- A fixed pin on which a track's idler arm swings, about 20° in all.
- Datum: inner face of the side plate, which is 9.53 mm thick, with a 25 mm hole and six M5 threads on a 36 mm circle round it. The pin goes in from inside.
- The arm's hub outside the plate is 63.5 mm long. It has two 25 mm bushes with flanges 1.5 mm thick, and needs 0.5 mm of end play in all.
- A washer on an M8 screw holds the arm on at the outer end.
- Load: the belt and its tension spring pull with 1390 N each, 87.5 mm apart along the pin, and so twist the arm by 121 N m.
- Water-lubricated, in the sea; 40 a year.

The two pulls cancel as forces but leave a couple, so the pin works in bending. At 24.9 mm, which runs freely in the bushes, 121 N m gives 80 MPa. That is well within what 316 stands, and stainless gives polymer bushes a surface that doesn't rust.

The journal is 76.5 mm long: 9.5 for the plate, 66.5 for hub and flanges, and 0.5 of play. The washer can then be tightened hard against the pin without gripping the arm.

The couple also tries to tip the pin out of the plate. A flange of 50 × 7 mm spreads it over six M5 screws, about 2.2 kN on the most loaded one. Their countersunk heads end 1.4 mm inside the flange's rim.

Everything but the six screw holes is round about one axis, so the pin is turned from bar and then drilled.

The model, in FreeCAD:

```python
"""Idler pivot."""

import math
import FreeCAD as App
import Part
from FreeCAD import Vector

IDLER_D = 25
IDLER_BUSH_T = 1.5
BUSH_PLAY = 0.25
SWING_HUB = 63.5
PIVOT_FLANGE_D, PIVOT_FLANGE_T, PIVOT_CIRCLE, PIVOT_SCREWS = 50, 7, 36, 6
INSIDE_Y, PLATE_T = 312.5, 9.53
OUTSIDE_Y = INSIDE_Y + PLATE_T
PITCH = {3: 0.5, 4: 0.7, 5: 0.8, 6: 1, 8: 1.25, 10: 1.5, 12: 1.75, 16: 2}
CLEAR = {3: 3.4, 4: 4.5, 5: 5.5, 6: 6.6, 8: 9, 10: 11, 16: 16.5}
SINK = {5: 11.2, 6: 13.44, 8: 17.92}  # ISO 10642 heads
UP, DOWN = Vector(0, 0, 1), Vector(0, 0, -1)


def sin(degrees):
    return math.sin(math.radians(degrees))


def cos(degrees):
    return math.cos(math.radians(degrees))


def ring_of(diameter, angles):
    return [(diameter / 2 * cos(a), diameter / 2 * sin(a)) for a in angles]


def spread(count):
    return [360 * k / count for k in range(count)]


def bore(at, along, d, depth):
    """A drilled hole; depth is that of its full diameter."""
    r = d / 2
    tip = Part.makeCone(r, 0, 0.6 * r, at + along * depth, along)
    return Part.makeCylinder(r, depth, at, along).fuse(tip)


def clearance(at, along, size, depth):
    """A countersunk clearance hole."""
    r, head = CLEAR[size] / 2, SINK[size] / 2
    sink = Part.makeCone(head, r, head - r, at, along)
    return bore(at, along, CLEAR[size], depth + 1).fuse(sink)


def tapped(at, along, size, depth):
    pitch = PITCH[size]
    core = round(size - pitch + 0.001, 1)
    thread = Part.makeCylinder(size / 2, depth, at, along)
    return bore(at, along, core, depth + 3 * pitch).fuse(thread)


PIVOT_PLACES = ring_of(PIVOT_CIRCLE, spread(PIVOT_SCREWS))
SWING_Y = OUTSIDE_Y + BUSH_PLAY + IDLER_BUSH_T
PIVOT_END = SWING_Y + SWING_HUB + IDLER_BUSH_T + BUSH_PLAY - INSIDE_Y
PIVOT_THREAD = tapped(Vector(0, 0, PIVOT_END), DOWN, 8, 18)
PIVOT_HOLES = [clearance(Vector(x, y, -PIVOT_FLANGE_T), UP, 5, PIVOT_FLANGE_T) for x, y in PIVOT_PLACES]


def make_idler_pivot():
    flange, journal = PIVOT_FLANGE_D / 2, IDLER_D / 2 - 0.05
    pivot = Part.makeCylinder(flange, PIVOT_FLANGE_T, Vector(0, 0, -PIVOT_FLANGE_T))
    pivot = pivot.multiFuse([
        Part.makeCylinder(journal, PIVOT_END - 1),
        Part.makeCone(journal, journal - 1, 1, Vector(0, 0, PIVOT_END - 1)),
    ]).removeSplitter()
    return pivot.cut([PIVOT_THREAD, *PIVOT_HOLES]).removeSplitter()


result = make_idler_pivot()
Part.show(result)
```
